This is the body of a small servo motor. It holds the stator, ties front to rear and passes heat to the air. Distances run back from its front face.

- Stator: steel ring, 56.087 to 56.100 mm across, from 23 to 86 mm. It must hold 5.6 Nm and stay tight to 120 °C.
- Front flange: spigot 54.96 x 6.5 mm with an O-ring. Four M3 screws, 52 mm apart across and 34.6 mm up, reach 6.5 mm in.
- Bearing shield: rim 57.06 mm across, from 103 to 108.5 mm, gripped tightly.
- Rear cover: seats at 112.8 mm, spigot 56.96 x 4 mm with an O-ring. Screws on the same pattern reach 9.4 mm in.
- Mounting bolts: 7 mm heads come in from behind, on the diagonals of a 70 mm circle.
- Room: 62 mm square. Mass: up to 0.5 kg.
- IP67, in halls at 0 to 40 °C.
- 20,000 a year.

The bolt heads set the section. Their inner edges lie 35 - 3.5 = 31.5 mm from the axis, so a flute at each corner comes in to 30.2 mm. That leaves 2.2 mm of wall round a 56 mm bore. The sides between are crowned to 61.75 mm across, which gives the M3 threads metal to sit in.

One section throughout suits an extrusion in 6063-T6, sawn, bored, tapped and painted. In steel, 775 mm² x 112.8 mm would weigh 0.69 kg, over the limit. In aluminium it is 0.24 kg.

The bores step up from 55 to 56 to 57 mm toward the rear, so all three can be turned in one clamping and stay in line. The steps at 23 and 103 mm stop the stator and the shield. The 56 and 57 mm bores are turned to H6, 0 to 0.019 mm over size, so the stator is shrunk in at least 0.087 - 0.019 = 0.068 mm tight. Aluminium outgrows steel, but the fit lasts 0.068 / (56 x 0.0000115) = 106 K of heating. Tapered mouths at both ends lead the O-rings in. The threads are 11 mm deep, for the longer rear screws.

CAD program (build123d, mm):

```python
"""Housing."""

from build123d import *

FLANGE_T = 9
TIE_PITCH = (52, 34.6)
RIDGE, FLUTE, FLUTE_R, CROWN_APEX, CROWN_R = (28.5, 20), 20.4, 4, 33, 85
HOUSING_L = 112.8
FRONT_BORE, BORE, TIE_THREAD, LEAD_IN = 55, 56, 11, 0.8  # the stator lands on the step between the bores
STACK_AT = 32
SHIELD_D = 57
SHIELD_SUNK = 4.3
SHIELD_L = 5.5
RIM_END = SHIELD_SUNK + SHIELD_L


def fourfold(*quarter):
    return [(x * c - y * s, x * s + y * c, *r) for c, s in ((1, 0), (0, 1), (-1, 0), (0, -1)) for x, y, *r in quarter]


BODY = fourfold((CROWN_APEX, 0, CROWN_R), (*RIDGE, 0.5), (FLUTE, FLUTE, FLUTE_R), (*RIDGE[::-1], 0.5))


def outline(corners, plane=Plane.XY):
    """A polygon; a third number rounds its corner."""
    with BuildSketch(plane) as sketch:
        Polygon(*[c[:2] for c in corners], align=None)
        for x, y, r in (c for c in corners if len(c) == 3):
            fillet(sketch.vertices().sort_by_distance((x, y, 0))[0], r)
    return sketch.sketch


def half(*corners):
    """Half a section to revolve, from (diameter, z) corners."""
    return outline([(d / 2, *rest) for d, *rest in corners], Plane.XZ)


def tapped(depth, d=3, core=2.5):
    """A blind tapped hole, down from z = 0."""
    drilled = depth + 3 * (d - core)
    with BuildPart() as part:
        revolve(half((0, 0), (d, 0), (d, -depth), (core, -depth), (core, -drilled), (0, -drilled - 0.3 * core)), Axis.Z)
    return part.part


shoulder, step = STACK_AT - FLANGE_T, HOUSING_L - RIM_END
with BuildPart() as part:
    extrude(outline(BODY), HOUSING_L)
    revolve(half((0, 0), (FRONT_BORE + LEAD_IN, 0), (FRONT_BORE, LEAD_IN), (FRONT_BORE, shoulder), (BORE, shoulder), (BORE, step),
                 (SHIELD_D, step), (SHIELD_D, HOUSING_L - LEAD_IN), (SHIELD_D + LEAD_IN, HOUSING_L), (0, HOUSING_L)),
            Axis.Z, mode=Mode.SUBTRACT)
    hole = tapped(TIE_THREAD)
    with Locations(Rot(180, 0, 0), Pos(0, 0, HOUSING_L)), GridLocations(*TIE_PITCH, 2, 2):
        add(hole, mode=Mode.SUBTRACT)

result = part.part
```
